- Job: hide the joint where a wheelchair's left side beam meets its front leg and seat, and keep clothes off the pivot screws.
- Datum: leg pivot axis on the outer face of a 4 mm steel plate. u runs rearward along the beam, v square to it and upward, z outward.
- Plate outline: radius 29 mm round the leg pivot, radius 16 mm round the seat pivot at u 32, v 81, and 58 mm high along the beam as far as u 100.
- Screw heads on both pivots: 14 mm across, 4.4 mm high.
- Beam: flat oval, 50 mm high and 25 mm deep, wall 1.5 mm. It lies on the plate, centred on v 0, from u 26 rearward.
- Holes open from the plate's inner side: 4.5 mm at (75, 0) and (21, 48). At the first, the beam has 3.8 mm in its inner wall and 10 mm in its outer wall.
- Knocks, sun, rain, -25 to 50 °C.
- 10,000 a year.

The cover carries no load but sits in the sun and gets knocked, so it is injection moulded in ASA, which weathers well. It is a shell that follows the plate's outline and is open to the rear, where the beam leaves.

It stands 28 mm high with a 2.5 mm wall, which leaves 0.5 mm over the 25 mm beam. The outer edge has a 12 mm radius and the inner one 9.5 mm, so the wall stays even round the corner. The sides have 1° of draft.

Two 8 mm bosses take 3.5 mm tapping screws from behind the plate, so no screw shows. One boss stands on the plate. The other passes through the beam's 10 mm hole and stands on its inner wall, so its foot is 1.5 mm higher. The 2.8 mm pilot holes end 5.5 mm below the outer face.

CAD program (CadQuery, mm):

```python
"""Left elbow cover.

The origin is the leg pivot on the plate's outer face, with Z outward. X runs level to the rear and Y straight up,
so u, along the beam, points 29 degrees below X. AXLE, SEAT_PIVOT and LEG_PIVOT are measured from the floor under the drive axle.
"""

from math import acos, atan2, cos, degrees, radians, sin, tan
import cadquery as cq


def toward(angle):
    return cq.Vector(cos(radians(angle)), sin(radians(angle)))


def polar(start, length, angle):
    return start + toward(angle) * length


def local(origin, angle, u, v=0):
    """The point u along and v above a line that leaves origin at angle."""
    return polar(polar(origin, u, angle), v, angle + 90)


def heading(start, end):
    return degrees(atan2((end - start).y, (end - start).x))


WALL = 1.5
SHELL = 2.5
DRAFT = 1
SMALL_PILOT = 2.8
SEAT_PIVOT = cq.Vector(-412, 476)
WHEEL_R = 155
BEAM_ANGLE = 151
AXLE = cq.Vector(0, WHEEL_R)
LEG_STATION, ELBOW_LENGTH, ELBOW_R, HORN_R, ELBOW_DEPTH = 548, 100, 29, 16, 28
LEG_PIVOT = polar(AXLE, LEG_STATION, BEAM_ANGLE)
ELBOW_SCREW_STATION = 75
ELBOW_SCREWS = [local(LEG_PIVOT, BEAM_ANGLE - 180, *p) for p in ((ELBOW_SCREW_STATION, 0), (21, 48))]


def outline(*rims):
    """The closed band drawn anticlockwise round circles (centre, radius); a negative radius is a hollow."""
    normals = [heading(a, b) - degrees(acos((p - q) / (b - a).Length)) for (a, p), (b, q) in zip(rims, rims[1:] + rims[:1])]
    start = polar(*rims[-1], normals[-1])
    band = cq.Workplane("XY").moveTo(start.x, start.y)
    for k, (centre, r) in enumerate(rims):
        into, away = normals[k - 1], normals[k]
        sweep_angle = (away - into) % 360 - (360 if r < 0 else 0)
        first, middle, last = (polar(centre, r, into + sweep_angle * t) for t in (0, 0.5, 1))
        band = band.lineTo(first.x, first.y).threePointArc((middle.x, middle.y), (last.x, last.y))
    return band.close()


def elbow_rims(length, inset=0):
    spot = lambda u, v: local(cq.Vector(), BEAM_ANGLE - 180, u, v)
    rims = [(spot(0, 0), ELBOW_R), (spot(length, HORN_R - ELBOW_R), HORN_R), (spot(length, ELBOW_R - HORN_R), HORN_R),
            (spot(49, ELBOW_R + 13), -13), (SEAT_PIVOT - LEG_PIVOT, HORN_R), (spot(-38, 68), -46)]
    return [(centre, r - inset) for centre, r in rims]


def elbow_body(inset):
    return (
        outline(*elbow_rims(2 * ELBOW_LENGTH, inset))
        .extrude(ELBOW_DEPTH - inset, taper=DRAFT)
        .faces(">Z").edges().fillet(12 - inset)
    )


end_plane = cq.Plane(
    origin=toward(BEAM_ANGLE) * -ELBOW_LENGTH,
    xDir=toward(BEAM_ANGLE + 90),
    normal=toward(BEAM_ANGLE) + cq.Vector(0, 0, -tan(radians(4))),
)
beyond_end = cq.Workplane(end_plane).rect(400, 400).extrude(-300)

cover = elbow_body(0).cut(elbow_body(SHELL)).cut(beyond_end)

for screw, foot in zip(ELBOW_SCREWS, (WALL, 0)):
    spot = screw - LEG_PIVOT
    boss = (
        cq.Workplane("XY", origin=(spot.x, spot.y, ELBOW_DEPTH - 1.5))
        .circle(4)
        .extrude(-(ELBOW_DEPTH - 1.5 - foot), taper=DRAFT / 2)
    )
    # A moulded hole narrows from its mouth with its pin's draft.
    pilot = (
        cq.Workplane("XY", origin=(spot.x, spot.y, foot))
        .circle(SMALL_PILOT / 2)
        .extrude(ELBOW_DEPTH - SHELL - 3 - foot, taper=DRAFT / 2)
    )
    cover = cover.union(boss).cut(pilot)

result = cover
```
